This part closes the gear room of a model servo and hangs the servo in its bay. Millimetres; x along the case, z up from the middle of its underside.
- Seam with the case below: z 25.4, 40.7 x 20. Its lip, 38.3 x 17.6 and notched 2.15 round the screws, rises 0.8 into this part. Four 2 mm thread-forming screws rise at x ±18.1, y ±7.7 to z 31.4.
- Bay: opening 41.5 x 20.5, tray face at z 27.6. Rubber mounts at x ±25, y ±5, necks 4.7, for a 2.5 plate.
- Bearing, 10 x 2.5, at x -9.85 from z 36.4, with 125 N sideways. A 6 mm shaft passes up to a horn that turns above z 40.
- Pin tops: 2 mm at x 1.15, z 37.7, over a gear with a 10 mm dish, floor z 34.5; 1.5 mm at x 10.15, z 37.4, gear top z 35.95.
- Output wheel, 17.3 across, z 27 to 32.3. On it a lug, 2.6 wide, reach 7, z 32.3 to 34.5: stop it 100° either side of -x, at 0.64 N m.
- Moulds open straight.

The horn's side load enters at the bearing and leaves at the mounts, so seat and flanges belong in one piece. I mould it in glass-filled PBT, parted at the flanges' underside.

The bearing presses into a plain 9.96 mm seat in a 13.2 mm boss. A shallow relief above it keeps the inner ring free. Bosses come down to both pins; the centre one reaches into the gear's dish, 0.1 mm off its floor, which supports the pin closer to its load.

Two wedges hang from the roof as stops and lean on the side walls. At 6.3 mm radius, 0.64 N m presses on them with about 100 N. Each is cored by a 1.5 mm hole.

The flanges are 2.5 mm thick with a low middle rib. Their mount holes open to the ends through 2.8 mm slots, so the rubber mounts can be squeezed in. The screws form their own thread in 1.7 mm pilots, over about 5.5 mm.

CAD program (build123d, mm):

```python
"""Gear cover."""

from math import radians, tan
from build123d import *

LENGTH, WIDTH, HEIGHT = 40.7, 20, 39.9
CORNER_R = 0.7
UPPER_SEAM_Z = 25.4
ROOF_Z = 38.6
SEAM_BREAK = 0.1
WALL, SLOPE_WALL = 1.2, 1
DRAFT = 0.5
COVER_DRAFT = 1
END_DRAFT = 2
LEAD_IN, PILOT_FLARE = 0.2, 0.03  # a cored hole's mouth is wider by its draft
SCREW_X, SCREW_Y = 18.1, 7.7
POST_R, POST_CORNER_R, POST_FILLET, FLOOR_FILLET = 2.05, 1.6, 0.55, 0.3
FLANGE_LENGTH, FLANGE_Z, FLANGE_T = 55.2, 27.6, 2.5
FLANGE_ROOT_W, FLANGE_TIP_W, FLANGE_EDGE_R, FLANGE_GUSSET = 19.9, 19.7, 0.2, 0.3
MOUNT_X, MOUNT_Y, MOUNT_D, MOUNT_SLOT = 25, 5, 4.7, 2.8
RIB_LENGTH, RIB_W, RIB_H, RIB_R = 48.8, 2.2, 0.7, 0.7
ROOF_CHAMFER_W, ROOF_CHAMFER_H, ROOF_END_BREAK = 0.7, 0.35, 0.2
FLAT_Z = 34.8  # the two low corners at the motor end
CHEEK_X, CHEEK_SWEEP, CHEEK_SLOPE, CHEEK_R = 15.8, 31, 45, 4.5
RAMP_X, RAMP_END_X, RAMP_W, RAMP_R = 10, 19.9, 6.6, 6
BOSS_R, BOSS_SLOPE, BOSS_EDGE_R = 8.3, 45, 0.8
TAIL_ANGLE, TAIL_FALL, TAIL_END_X = 20, 5, -19.6
DIMPLE_X, DIMPLE_D, DIMPLE_H, PIP_D = 7.2, 2.2, 0.25, 1
OUTPUT_FROM_END = 10.5
OUTPUT_CENTRES, MOTOR_CENTRES = 11, 9
OUTPUT_X = OUTPUT_FROM_END - LENGTH / 2
CENTRE_X = OUTPUT_X + OUTPUT_CENTRES
MOTOR_X = CENTRE_X + MOTOR_CENTRES
FLOAT = 0.1  # end float of each gear; the second, alone on its pin, has twice as much
FIRST_Z = 23.5
FIRST_H = 3.2
THIRD_Z = FIRST_Z + FIRST_H + FLOAT
THIRD_H = 9.2
DISH_H = 1.5
CENTRE_SOCKET_Z = THIRD_Z + THIRD_H - DISH_H + FLOAT  # the cover's boss reaches down into the third gear's dish
OUTER_SOCKET_Z = 36.15
CENTRE_PIN_D = 2
OUTER_PIN_D = 1.5
PIN_END_GAP = 0.15
CENTRE_BOSS_D, OUTER_BOSS_D, ROOF_RIB_T = 4.2, 3.3, 0.8
CENTRE_PIN_Z, CENTRE_PIN_L, OUTER_PIN_Z, OUTER_PIN_L = 21.7, 16, 27.4, 10
BEARING_W = 2.5
UPPER_BEARING_Z = 36.4
SEAT_D = 9.96
SEAT_BOSS_D = 13.2
SEAT_RELIEF_D = 8.6
TOP_RELIEF_H = 0.2
SHAFT_HOLE_D = 6.4
WHEEL_Z = 27
WHEEL_FACE = 5.3
WHEEL_TOP_Z = WHEEL_Z + WHEEL_FACE
LUG_W = 2.6
STOP_ANGLE, STOP_R, STOP_NOSE, STOP_CLEAR = 100, 5.6, 1.5, 0.4
STOP_CORE_D, STOP_CORE_AT = 1.5, (3, 2.1)
PILOT_D = 1.7
PASSAGE_D = 2.2
ON_BASE = (Align.CENTER, Align.CENTER, Align.MIN)
UPPER_WALL = 1.1
SCREWS = [(sx * SCREW_X, sy * SCREW_Y) for sx in (-1, 1) for sy in (-1, 1)]


def level(z, x=0):
    return Plane(origin=(x, 0, z))


def tapered(sketch, height, angle=DRAFT, end_r=0):
    """A sketch drawn up (or down, with a negative height) with draft: it narrows as it goes, and its far end may be rounded."""
    start = Plane(origin=(0, 0, sketch.bounding_box().center().Z), z_dir=(0, 0, height))
    with BuildPart() as prism:
        extrude(sketch, amount=abs(height), dir=start.z_dir)
        draft(prism.faces().filter_by(Plane.XY, reverse=True), start, angle)
        if end_r:
            fillet(prism.faces().sort_by(Axis(start.origin, start.z_dir))[-1].edges(), end_r)
    return prism.part


def room_outline(z, wall, inset=0):
    """The inside of the case, between its walls and its four screw posts."""
    post = POST_R + inset
    with BuildSketch(level(z)) as room:
        Rectangle(LENGTH - 2 * (wall + inset), WIDTH - 2 * (wall + inset))
        with GridLocations(2 * (SCREW_X + POST_R), 2 * (SCREW_Y + POST_R), 2, 2):
            RectangleRounded(2 * (POST_R + post), 2 * (POST_R + post), POST_CORNER_R + inset, mode=Mode.SUBTRACT)
        on_wall = [v for v in room.vertices() if abs(v.X) > LENGTH / 2 - wall - inset - 1e-3 or abs(v.Y) > WIDTH / 2 - wall - inset - 1e-3]
        fillet(on_wall, POST_FILLET)
    return room.sketch


def pin_socket(x, d, mouth_z, floor_z):
    mouth = Plane((x, 0, mouth_z), x_dir=(1, 0, 0), z_dir=(0, 0, floor_z - mouth_z))
    with BuildPart() as socket:
        with Locations(mouth):
            Cylinder(d / 2, abs(floor_z - mouth_z), align=ON_BASE)
            Cone(d / 2 + LEAD_IN, d / 2 - LEAD_IN, 2 * LEAD_IN, align=ON_BASE)
    return socket.part


def bearing_seat(x, mouth_z, floor_z, relief):
    """It opens downward and grips the outer ring all round; a relief clears the inner one."""
    with BuildPart() as seat:
        with Locations((x, 0, mouth_z)):
            Cylinder(SEAT_D / 2, floor_z - mouth_z, align=ON_BASE)
            Cone(SEAT_D / 2 + LEAD_IN, SEAT_D / 2 - LEAD_IN, 3 * LEAD_IN, align=ON_BASE)
        with Locations((x, 0, floor_z)):
            Cylinder(SEAT_RELIEF_D / 2, relief, align=ON_BASE)
    return seat.part


def roof_cuts(drop=0):
    """What falls away at the motor end: two swept cheeks and the ramp between them. With drop, the same for the room under them."""
    fall, reach = ROOF_Z - FLAT_Z, WIDTH
    cheek_run = fall / tan(radians(CHEEK_SLOPE))
    back = drop * tan(radians(CHEEK_SLOPE / 2))
    top, low = ROOF_Z - drop, FLAT_Z - drop
    with BuildPart() as cuts:
        for side in (-1, 1):
            downhill = Vector(1, 0).rotate(Axis.Z, side * CHEEK_SWEEP)
            with BuildSketch(Plane(origin=(CHEEK_X, side * WIDTH / 2, 0), x_dir=downhill, z_dir=downhill.cross(Vector(0, 0, 1)))) as cheek:
                Polygon((-cheek_run - CHEEK_R, top), (-cheek_run - back, top), (-back, low), (reach, low), (reach, HEIGHT), (-cheek_run - CHEEK_R, HEIGHT), align=None)
                fillet([v for v in cheek.vertices() if abs(v.X + cheek_run + back) < 1e-3], CHEEK_R - drop)
            extrude(amount=reach, both=True)
        with BuildSketch(Plane.XZ) as ramp:
            Polygon((RAMP_X - 2, top), (RAMP_X, top), (RAMP_END_X, low), (LENGTH / 2, low), (LENGTH / 2, HEIGHT), (RAMP_X - 2, HEIGHT), align=None)
            fillet([v for v in ramp.vertices() if abs(v.X - RAMP_X) < 1e-3], RAMP_R - drop)
        extrude(amount=RAMP_W / 2 + drop, both=True)
    return cuts.part


def output_boss():
    """A low cone round the output, with a tail that sinks into the roof at the lead end. One blend runs round its whole top edge."""
    end_x, sunk = TAIL_END_X - OUTPUT_X, HEIGHT - ROOF_Z
    foot_r = BOSS_R + sunk * tan(radians(BOSS_SLOPE))
    shoulder = Vector(0, foot_r).rotate(Axis.Z, TAIL_ANGLE)
    tail = shoulder + Vector(-1.5 * BOSS_R, 0).rotate(Axis.Z, TAIL_ANGLE)
    with BuildPart() as boss:
        with BuildSketch(level(ROOF_Z - sunk, OUTPUT_X)):
            with BuildLine():
                ThreePointArc((shoulder.X, -shoulder.Y), (foot_r, 0), shoulder)
                Polyline(shoulder, tail, (tail.X, -tail.Y), (shoulder.X, -shoulder.Y))
            make_face()
        extrude(amount=2 * sunk, taper=BOSS_SLOPE)
        with BuildSketch(Plane.XZ.shift_origin((OUTPUT_X, 0, 0))):
            with BuildLine():
                fall = TangentArc((end_x + TAIL_FALL, HEIGHT), (end_x, ROOF_Z), tangent=(-1, 0))
                low = fall @ 1 + fall % 1 * sunk
                Polyline(fall @ 1, low, (low.X, 0), (2 * end_x, 0), (2 * end_x, HEIGHT + 1), (end_x + TAIL_FALL, HEIGHT + 1), fall @ 0)
            make_face()
        extrude(amount=WIDTH, both=True, mode=Mode.SUBTRACT)
        top, flanks = (boss.faces().filter_by(lambda f, steep=steep: 0.1 < f.normal_at().Z and (f.normal_at().Z < 0.8) == steep) for steep in (False, True))
        fillet([e for e in top.edges() if e in flanks.edges()], BOSS_EDGE_R)
        split(bisect_by=level(ROOF_Z))
    return boss.part


def mount_holes():
    """The four holes for rubber mounts, each open to its flange's end."""
    with BuildSketch(level(FLANGE_Z)) as holes:
        with GridLocations(2 * MOUNT_X, 2 * MOUNT_Y, 2, 2):
            Circle(MOUNT_D / 2)
        with GridLocations(2 * MOUNT_X + MOUNT_D, 2 * MOUNT_Y, 2, 2):
            Rectangle(MOUNT_D, MOUNT_SLOT)
    return holes.sketch


def flanges():
    root_x, top_z = LENGTH / 2 - WALL, FLANGE_Z + FLANGE_T
    wall_x = LENGTH / 2 - FLANGE_T * tan(radians(END_DRAFT))
    with BuildPart() as plate:
        with BuildSketch(level(FLANGE_Z)) as plan:
            Polygon((root_x, -FLANGE_ROOT_W / 2), (FLANGE_LENGTH / 2, -FLANGE_TIP_W / 2), (FLANGE_LENGTH / 2, FLANGE_TIP_W / 2), (root_x, FLANGE_ROOT_W / 2), align=None)
            fillet(plan.vertices().group_by(Axis.X)[-1], CORNER_R)
        extrude(amount=FLANGE_T, taper=COVER_DRAFT)
        top = plate.faces().sort_by(Axis.Z)[-1]
        fillet(top.edges().sort_by(Axis.X)[1:], FLANGE_EDGE_R)
        with BuildSketch(level(top_z, root_x)) as rib:
            Rectangle(RIB_LENGTH / 2 - root_x, RIB_W, align=(Align.MIN, Align.CENTER))
            fillet(rib.vertices().group_by(Axis.X)[-1], RIB_R)
        extrude(amount=RIB_H)
        fillet(plate.faces().sort_by(Axis.Z)[-1].edges().sort_by(Axis.X)[1:], FLANGE_EDGE_R)
        # Gusset between the flange and the end wall
        with BuildSketch(Plane.XZ.shift_origin((wall_x, 0, top_z))):
            Polygon((-FLANGE_GUSSET, 0), (FLANGE_GUSSET, 0), (-FLANGE_GUSSET, 2 * FLANGE_GUSSET), align=None)
        extrude(amount=WIDTH / 2 - CORNER_R, both=True)
        mirror(about=Plane.YZ)
        extrude(mount_holes(), amount=FLANGE_T, mode=Mode.SUBTRACT)
    return plate.part


def cover_room():
    """The gear room, less the bosses and stops that hang into it."""
    inner_z = ROOF_Z - WALL
    with BuildPart() as room:
        add(tapered(room_outline(UPPER_SEAM_Z, UPPER_WALL), inner_z - UPPER_SEAM_Z, end_r=FLOOR_FILLET))
        add(roof_cuts(drop=SLOPE_WALL), mode=Mode.SUBTRACT)
        # Bearing boss and pin bosses; a rib ties the centre one to both walls
        with BuildSketch(level(UPPER_BEARING_Z)):
            with Locations((OUTPUT_X, 0)):
                Circle(SEAT_BOSS_D / 2)
            with Locations((CENTRE_X, 0)):
                Rectangle(ROOF_RIB_T, WIDTH)
        extrude(amount=BEARING_W, mode=Mode.SUBTRACT)
        for x, d, z in ((CENTRE_X, CENTRE_BOSS_D, CENTRE_SOCKET_Z), (MOTOR_X, OUTER_BOSS_D, OUTER_SOCKET_Z)):
            with BuildSketch(level(inner_z, x)):
                Circle(d / 2)
            extrude(amount=z - inner_z, taper=DRAFT, mode=Mode.SUBTRACT)
        # Two stops, square to the lug's way, each a cored wedge that leans on the side wall
        stop_z, reach = WHEEL_TOP_Z + STOP_CLEAR, WIDTH / 4
        nose = Rotation(0, 0, STOP_ANGLE - 180) * Pos(STOP_R, LUG_W / 2)
        with BuildSketch(level(inner_z, OUTPUT_X)):
            with Locations(nose):
                Polygon((0, 0), (reach, 0), (reach, STOP_NOSE + reach), (0, STOP_NOSE), align=None)
                with Locations(STOP_CORE_AT):
                    Circle(STOP_CORE_D / 2, mode=Mode.SUBTRACT)
            mirror(about=Plane.XZ)
        extrude(amount=stop_z - inner_z, taper=DRAFT, mode=Mode.SUBTRACT)
    return room.part


roof = [size - 2 * (ROOF_Z - FLANGE_Z) * tan(radians(angle)) for size, angle in ((LENGTH, END_DRAFT), (WIDTH, COVER_DRAFT))]
with BuildPart() as cover:
    # Body, with its sloped motor end and chamfered roof
    with BuildSketch(level(FLANGE_Z)):
        Rectangle(LENGTH, WIDTH)
    with BuildSketch(level(ROOF_Z)):
        Rectangle(*roof)
    loft(ruled=True)
    add(roof_cuts(), mode=Mode.SUBTRACT)
    for flank in (cover.faces().sort_by(Axis.Y)[end] for end in (0, -1)):
        chamfer([e for e in flank.edges() if e.center().Z > FLAT_Z + 1], ROOF_CHAMFER_H, ROOF_CHAMFER_W, reference=flank)
    for z, size in ((FLANGE_Z, (LENGTH, WIDTH)), (ROOF_Z, roof)):
        with BuildSketch(level(z)):
            RectangleRounded(*size, CORNER_R)
    loft(ruled=True, mode=Mode.INTERSECT)
    for side, z in ((-1, ROOF_Z), (1, FLAT_Z)):
        with BuildSketch(Plane.XZ.shift_origin((side * (LENGTH / 2 - (z - FLANGE_Z) * tan(radians(END_DRAFT))), 0, z))):
            Polygon((-side * ROOF_END_BREAK, 0), (side * ROOF_END_BREAK, 0), (side * ROOF_END_BREAK, -2 * ROOF_END_BREAK), align=None)
        extrude(amount=WIDTH / 2, both=True, mode=Mode.SUBTRACT)
    # Skirt, flanges and output boss
    with BuildSketch(level(UPPER_SEAM_Z)):
        RectangleRounded(LENGTH, WIDTH, CORNER_R)
    extrude(amount=FLANGE_Z - UPPER_SEAM_Z)
    chamfer(cover.faces().sort_by(Axis.Z)[0].edges(), SEAM_BREAK)
    add(flanges())
    add(output_boss())
    with Locations((DIMPLE_X, 0, ROOF_Z - DIMPLE_H)):
        Cone(DIMPLE_D / 2 - DIMPLE_H, DIMPLE_D / 2, DIMPLE_H, align=ON_BASE, mode=Mode.SUBTRACT)
        Cone(PIP_D / 2, PIP_D / 3, DIMPLE_H / 2, align=ON_BASE)
    add(cover_room(), mode=Mode.SUBTRACT)
    # Upper bearing seat and shaft hole
    add(bearing_seat(OUTPUT_X, UPPER_BEARING_Z, UPPER_BEARING_Z + BEARING_W, TOP_RELIEF_H), mode=Mode.SUBTRACT)
    with Locations((OUTPUT_X, 0, HEIGHT)):
        Hole(SHAFT_HOLE_D / 2)
    # Pin sockets and screw pilots
    add(pin_socket(CENTRE_X, CENTRE_PIN_D, CENTRE_SOCKET_Z, CENTRE_PIN_Z + CENTRE_PIN_L + PIN_END_GAP), mode=Mode.SUBTRACT)
    add(pin_socket(MOTOR_X, OUTER_PIN_D, OUTER_SOCKET_Z, OUTER_PIN_Z + OUTER_PIN_L + PIN_END_GAP), mode=Mode.SUBTRACT)
    for x, y in SCREWS:
        with BuildSketch(level(UPPER_SEAM_Z)):
            with Locations((x, y)):
                Circle(PILOT_D / 2 + PILOT_FLARE)
        extrude(amount=(FLAT_Z if x > 0 else ROOF_Z) - WALL - UPPER_SEAM_Z, taper=DRAFT, mode=Mode.SUBTRACT)
        with Locations((x, y, UPPER_SEAM_Z)):
            Cone(PASSAGE_D / 2, PASSAGE_D / 2 - 2 * LEAD_IN, 2 * LEAD_IN, align=ON_BASE, mode=Mode.SUBTRACT)

result = cover.part
```
